- Front wall and right-hand side of a plug-in carrier for a 2.5-inch drive. Datum: drive's middle (x), wall's front face (y, rearward), bezel's underside (z).
- Drive: 70.1 wide at most, base at z 15.7; right M3 holes at y 11.9 and 88.5, z 12.7.
- Handle pivot at x 34, y -2.9: pin 2.0, its lower end 1.5. Handle fills z 1.35 to 15.6; the pivot sees up to 260 N rearward. Opened 65°, the handle stops with its two claws against the right front corner.
- Bezel studs, 1.6, at (x, z) -31.6, 8.4 and -13.6, 3.5 and 13.3.
- Button stem, 3.2, at -24.7, 8.4, inside a spring of 4.6 bore.
- Light legs, 1.6 high, left of x -34.9, z 4.2 and 12.6.
- Separate left rail laps behind; its 1.9 holes are at x -24.7, z 3.8 and 13.0.
- Earthing strip lies on top at z 16.8, with 1.9 holes at (x, y) 0.8 ± 21.5, 8.5 and 0.8 ± 9.2, 12.5.
- The bay's guides hold the carrier by its sides; the right one takes a flange out to x 37.6, at z 16.0 to 16.8.
- Cooling air for 10 W; no vent over 5 mm.
- 500,000 a year; our progressive dies cut, bend and raise small local forms, no more.

Everything here can be cut, bent or raised locally, so wall, shelf, ears and right rail are one progressive stamping in 0.8 HC340LA strip, zinc plated. The rail's inner face is at 35.15, just clear of the drive. Its screw holes are drilled, as the front one lies near a bend.

The pivot load goes into two ears bent forward, with roots 8.3 wide below and 4.2 above. Slits beside them let the bends form without tearing. The holes are 2.1 above and 1.6 below, to suit the stepped pin.

Twenty hexagons, 4.4 across corners, pass the air with 0.9 webs between them. A collar 1.4 high guides the button's stem and centres its spring.

Six half-sheared pegs, 1.8 across and 0.45 high, save loose fasteners: two locate the left rail, which is spot-welded to the wall before plating, and four are staked over the earthing strip. The program draws those four as staked, with heads 2.3 across that stand 0.31 above the shelf; the die must leave them plain, or the strip's 1.9 holes won't pass over them. Five dimples, 0.35 high, stand round the strip.

The part in CadQuery (millimetres):

```python
"""Frame."""

import cadquery as cq
from math import cos, pi

HEIGHT = 16.8
MID = HEIGHT / 2
PLAY = 0.2
SLIP = 0.1
CORNER = 0.4
SHEET, BEND = 0.8, 0.65
KNEE = BEND + SHEET
BAY, RAIL_END, RAIL_TOP = 70.3 / 2, 102.5, 16.2
DRIVE_GAP = 0.3  # the holes sit this much lower, so that the drive's base clears the shelf
SCREW_YS, SCREW_Z = (RAIL_END - 90.6, RAIL_END - 14), HEIGHT - SHEET - DRIVE_GAP - 3
SCREW_HOLE, SCREW_SINK = 4.3, 5.5  # an undercut M3 flat head of 5.5 lies flush; the hole is wide enough to leave a land
FINGERS = 9
FINGER_PITCH = 6.15
FINGER_AT = (0.8, 9.7)
STRIP = 0.08
TENON, TENON_HIGH, TENON_HEAD = 1.8, 0.45, 2.3  # pegs half-sheared from the frame, and their width when staked flat
STRIP_TENONS = [(way * i * FINGER_PITCH, y) for way in (-1, 1) for i, y in ((3.5, -1.2), (1.5, 2.8))]
WALL_XS, WALL_FOOT, WALL_TOP = (-36.2, BAY - BEND), 0.5, HEIGHT - KNEE
SHELF_XS, SHELF_DEPTH, SHELF_CORNER, SHELF_ROOT = (-34.2, 29.9), 16.1, 2.5, 29.4
SHELF = [(SHELF_XS[0], KNEE), *[(x, SHELF_DEPTH, SHELF_CORNER) for x in SHELF_XS], (SHELF_XS[1], 2.7), (SHELF_ROOT, KNEE)]
SLIT, SLIT_ZS, SLIT_R = 0.9, (WALL_FOOT + KNEE + SHEET / 2, WALL_TOP - SHEET / 2), 0.4
PIVOT, EAR_FRONT = (34, -2.9), -5.3
EAR_LEFTS = (26.2, SHELF_ROOT + SLIT)  # the lower ear's wide root takes a hand's push on the open lever
EARS = [[(WALL_XS[1], -BEND), (36.4, -BEND, 1), (37.7, -1.7, 0.6), (35.4, EAR_FRONT, 2), (32.7, EAR_FRONT, 2), (x, -BEND)] for x in EAR_LEFTS]
GUIDE_YS, GUIDE_OUT, RIGHT_FOOT = (4.2, 21.4), 37.6, 7.7
CHEEK_YS, CHEEK_FOOT = (26, 32), WALL_FOOT + KNEE  # the rail is deeper at the front, to back the lower ear and stop both claws
RIGHT_RAIL = [(KNEE, WALL_TOP), (GUIDE_YS[1] + 1, WALL_TOP), (GUIDE_YS[1] + 8, RAIL_TOP),  # the edge falls to the flange's root
              (RAIL_END - 3, RAIL_TOP), (RAIL_END, RAIL_TOP - 0.6, CORNER), (RAIL_END, RIGHT_FOOT, 0.6),
              (CHEEK_YS[1], RIGHT_FOOT, 2), (CHEEK_YS[0], CHEEK_FOOT, 2), (KNEE, CHEEK_FOOT)]
VENT_AF, VENT_PITCH, VENT_FIRST, VENT_COLUMNS = 3.8, 4.7, (-5.9, 7.9), 8
VENTS = [(VENT_FIRST[0] + i * VENT_PITCH * cos(pi / 6), VENT_FIRST[1] + j * VENT_PITCH)
         for i in range(VENT_COLUMNS) for j in ((-1, 0, 1) if i % 2 else (-0.5, 0.5))]
DIMPLE_TOP, DIMPLE_HIGH, DIMPLE_YS = 0.8, 0.35, (3, 14.6)
DIMPLE_XS = [FINGER_AT[0] + (i - FINGERS / 2) * FINGER_PITCH for i in range(0, FINGERS + 1, 3)]
DIMPLES = [*[(x, DIMPLE_YS[0]) for x in DIMPLE_XS], (DIMPLE_XS[0], DIMPLE_YS[1])]
STOPS, STOP_HIGH = [(FINGER_AT[0] + i * FINGER_PITCH, 2.85) for i in (-3, 3)], 0.2
STOP_SIZE = (5, SHEET)  # a rib is one thickness wide at least
COLLAR_D, COLLAR_HIGH = 3.4, 1.4  # it guides the button's stem and centres its spring
RAIL_OUT = -37.8
LIGHT_ZS = (MID - 4.2, MID + 4.2)
PORT_HIGH = 1.8
PORT_END = -34.6
BUTTON_X = -24.7
STUDS = [(-31.6, MID), (-13.6, MID - 4.9), (-13.6, MID + 4.9)]
STUD_D = 1.6
TAB_TENONS = [(BUTTON_X, MID + way * 4.6) for way in (-1, 1)]  # they locate the left rail's lap for welding
RIVET_D = 2
RIVET_END = 1.5


def about(middle, size):
    return middle - size / 2, middle + size / 2


def across(y):
    """A workplane with the axes x and z; it extrudes toward the front."""
    return cq.Workplane("XZ", origin=(0, y, 0))


def along(x):
    """A workplane with the axes y and z; it extrudes toward the right."""
    return cq.Workplane("YZ", origin=(x, 0, 0))


def level(z):
    """A workplane with the axes x and y; it extrudes upward."""
    return cq.Workplane("XY", origin=(0, 0, z))


def panel(plane, us, vs):
    """Draws a rectangle between two pairs of limits."""
    return plane.moveTo(sum(us) / 2, sum(vs) / 2).rect(us[1] - us[0], vs[1] - vs[0])


def outline(corners):
    """Sketches a face from its corners (u, v), or (u, v, radius) where one is rounded."""
    sketch = cq.Sketch().polygon([c[:2] for c in [*corners, corners[0]]])
    for u, v, r in (c for c in corners if len(c) == 3):
        sketch = sketch.vertices(cq.selectors.NearestToPointSelector((u, v, 0))).fillet(r).reset()
    return sketch


def knee(plane, centre, way):
    """Draws the section of a right-angle bend, in the quadrant that way points to."""
    def at(r, a, b):
        return centre[0] + way[0] * r * a, centre[1] + way[1] * r * b

    half = cos(pi / 4)
    return (
        plane.moveTo(*at(BEND, 1, 0))
        .lineTo(*at(KNEE, 1, 0))
        .threePointArc(at(KNEE, half, half), at(KNEE, 0, 1))
        .lineTo(*at(BEND, 0, 1))
        .threePointArc(at(BEND, half, half), at(BEND, 1, 0))
        .close()
    )


def countersink(hole, sink):
    """A cutter along x, with the sink's rim at the origin and room for the head outside it."""
    deep = 2 * SHEET
    return (
        cq.Workplane("XY")
        .polyline([(-deep, 0), (-deep, hole / 2), ((hole - sink) / 2, hole / 2),
                   (0, sink / 2), (deep, sink / 2), (deep, 0)])
        .close()
        .revolve(360, (0, 0, 0), (1, 0, 0))
    )


# front wall
frame = (
    panel(across(SHEET), WALL_XS, (CHEEK_FOOT, WALL_TOP)).extrude(SHEET)
    .union(panel(across(SHEET), (WALL_XS[0], EAR_LEFTS[0]), (WALL_FOOT, WALL_TOP)).extrude(SHEET))
)
for x, zs in zip(EAR_LEFTS, ((-1, SLIT_ZS[0]), (SLIT_ZS[1], HEIGHT))):  # reliefs beside the ears
    frame = frame.cut(panel(across(SHEET), (x - SLIT, x), zs).extrude(SHEET).edges("|Y").fillet(SLIT_R))
for z in LIGHT_ZS:
    frame = frame.cut(panel(across(SHEET), (RAIL_OUT, PORT_END), about(z, PORT_HIGH)).extrude(SHEET))
frame = (
    frame
    .cut(across(SHEET).pushPoints(VENTS).polygon(6, VENT_AF / cos(pi / 6)).extrude(SHEET))
    .cut(across(SHEET).pushPoints(STUDS).circle((STUD_D + PLAY) / 2).extrude(SHEET))
    # collar for the button
    .union(across(SHEET).moveTo(BUTTON_X, MID).circle((COLLAR_D + SHEET) / 2).extrude(SHEET + COLLAR_HIGH))
    .cut(across(SHEET).moveTo(BUTTON_X, MID).circle(COLLAR_D / 2).extrude(SHEET + COLLAR_HIGH))
    # tenons for the left rail
    .union(across(SHEET).pushPoints(TAB_TENONS).circle(TENON / 2).extrude(-TENON_HIGH))
    .cut(across(0).pushPoints(TAB_TENONS).circle(TENON / 2).extrude(-TENON_HIGH))
)

# shelf
frame = (
    frame
    .union(knee(along(SHELF_XS[0]), (KNEE, WALL_TOP), (-1, 1)).extrude(SHELF_ROOT - SHELF_XS[0]))
    .union(level(HEIGHT).placeSketch(outline(SHELF)).extrude(-SHEET))
)

# tenons for the finger strip, drawn as staked over it
strip_tenons = [(FINGER_AT[0] + x, FINGER_AT[1] + y) for x, y in STRIP_TENONS]
head_high = (TENON_HIGH - STRIP) * (TENON / TENON_HEAD) ** 2
frame = (
    frame
    .union(level(HEIGHT).pushPoints(strip_tenons).circle(TENON / 2).extrude(STRIP))
    .cut(level(HEIGHT - SHEET).pushPoints(strip_tenons).circle(TENON / 2).extrude(TENON_HIGH))
    .union(level(HEIGHT + STRIP).pushPoints(strip_tenons).circle(TENON_HEAD / 2).extrude(head_high))
)

# dimples and stops round the finger strip
dimples = level(HEIGHT).pushPoints(DIMPLES).circle(DIMPLE_TOP / 2 + DIMPLE_HIGH).extrude(DIMPLE_HIGH, taper=45)
stops = (
    level(HEIGHT).pushPoints(STOPS)
    .rect(*[size + 2 * STOP_HIGH for size in STOP_SIZE])
    .extrude(STOP_HIGH, taper=45)
)
for bumps in (dimples, stops):
    frame = frame.union(bumps).cut(bumps.translate((0, 0, -SHEET)))

for ear, left, (z, way, pin) in zip(EARS, EAR_LEFTS, ((WALL_FOOT, -1, RIVET_END), (HEIGHT, 1, RIVET_D))):  # pivot ears
    face = outline(ear).push([PIVOT]).circle((pin + SLIP) / 2, mode="s").reset()
    frame = (
        frame
        .union(knee(along(left), (-BEND, z - way * KNEE), (1, way)).extrude(WALL_XS[1] - left))
        .union(level(z).placeSketch(face).extrude(-way * SHEET))
    )

# right rail
frame = (
    frame
    .union(knee(level(CHEEK_FOOT), (WALL_XS[1], KNEE), (1, -1)).extrude(WALL_TOP - CHEEK_FOOT))
    .union(along(BAY).placeSketch(outline(RIGHT_RAIL)).extrude(SHEET))
    # its guide flange
    .union(knee(across(GUIDE_YS[1]), (BAY + KNEE, WALL_TOP), (-1, 1)).extrude(GUIDE_YS[1] - GUIDE_YS[0]))
    .union(panel(across(GUIDE_YS[1]), (BAY + KNEE, GUIDE_OUT), (HEIGHT - SHEET, HEIGHT)).extrude(GUIDE_YS[1] - GUIDE_YS[0]))
)
for y in SCREW_YS:
    frame = frame.cut(countersink(SCREW_HOLE, SCREW_SINK).translate((BAY + SHEET, y, SCREW_Z)))

result = frame
```
